We need the backbone tube of a gym weight bench. The datum is the peak, where its top face meets that of the front leg. From there the spine falls rearward at 16° to the horizontal. The leg, a 75 mm square tube, falls forward at 47° and is welded to it.

The rear end butts against a vertical plate 809.5 mm behind the peak. A cage with 76.2 mm between its cheeks slides over the spine. Three M10 bolts hold it, crossing the spine 395, 555 and 715 mm along the top face from the peak and 37.5 mm below that face. Each bolt runs in a spacer tube, 16 mm outside and 75 mm long, that is welded through the spine and must end flush.

The greatest bending moment is 1.1 kN m. Use is indoors, with sweat. We build 2,000 a year.

The leg and the cage settle the outside at 75 mm square. I take stock S355 tube with a 3 mm wall. Its section modulus is about 19 cm³, so 1.1 kN m gives 58 MPa.

The tube is sawn to length and drilled in a jig. The two tubes turn through 16 + 47 = 63° at the peak, so the front is mitred at half of that, 31.5°, and both cut faces match. The rear is cut at 16°, which makes it vertical on the bench and flat against the plate. The top face is 809.5 / cos 16° = 842 mm long.

The bolt holes lie at mid-height, where bending stress is least. They are 16.25 mm, so the 16 mm spacer tubes slip through. Each is countersunk to 20 mm on the outside. The weld sits in that groove and can be ground flush, which lets the cage slide over with 0.6 mm a side. The tube is powder coated after welding.

The model, in CadQuery:

```python
"""Spine."""

from math import cos, radians, tan
import cadquery as cq

TUBE, TUBE_WALL, TUBE_CORNER = 75, 3, 6
SPINE_SLOPE, LEG_SLOPE = 16, 47
MITRE = (SPINE_SLOPE + LEG_SLOPE) / 2
FLANGE = 8
CRUSH_HOLE = 16.25
WELD_CHAMFER_D = 20
BAR_X = 855
FLANGE_X = BAR_X - TUBE / 2 - FLANGE
BACK_BOLTS = (395, 555, 715)
SIDES = (-1, 1)
SPINE_LENGTH = FLANGE_X / cos(radians(SPINE_SLOPE))


def tube(size, length, start, end, bolts):
    """Frame tube along x, its top face on z = 0 from 0 to length; the cuts lean by start and end."""
    section = cq.Workplane("YZ", origin=(0, 0, -size / 2))
    inner = size - 2 * TUBE_WALL
    bore = section.rect(inner, inner).extrude(length + size).edges("|X").fillet(TUBE_CORNER - TUBE_WALL)
    side_view = (
        cq.Workplane("XZ")
        .polyline([
            (0, 0),
            (length, 0),
            (length + size * tan(radians(end)), -size),
            (size * tan(radians(start)), -size),
        ])
        .close()
        .extrude(size, both=True)
    )
    part = (
        cq.Workplane("YZ", origin=(0, 0, -size / 2))
        .rect(size, size)
        .extrude(length + size)
        .edges("|X")
        .fillet(TUBE_CORNER)
        .cut(bore)
        .intersect(side_view)
    )
    for side in SIDES:
        wall = cq.Plane(origin=(0, side * size / 2, -size / 2), xDir=(1, 0, 0), normal=(0, side, 0))
        part = (
            part.copyWorkplane(cq.Workplane(wall))
            .pushPoints([(x, 0) for x in bolts])
            .cskHole(CRUSH_HOLE, WELD_CHAMFER_D, 90, depth=2 * TUBE_WALL)
        )
    return part


SPINE = TUBE, SPINE_LENGTH, MITRE, SPINE_SLOPE, BACK_BOLTS

result = tube(*SPINE)
```
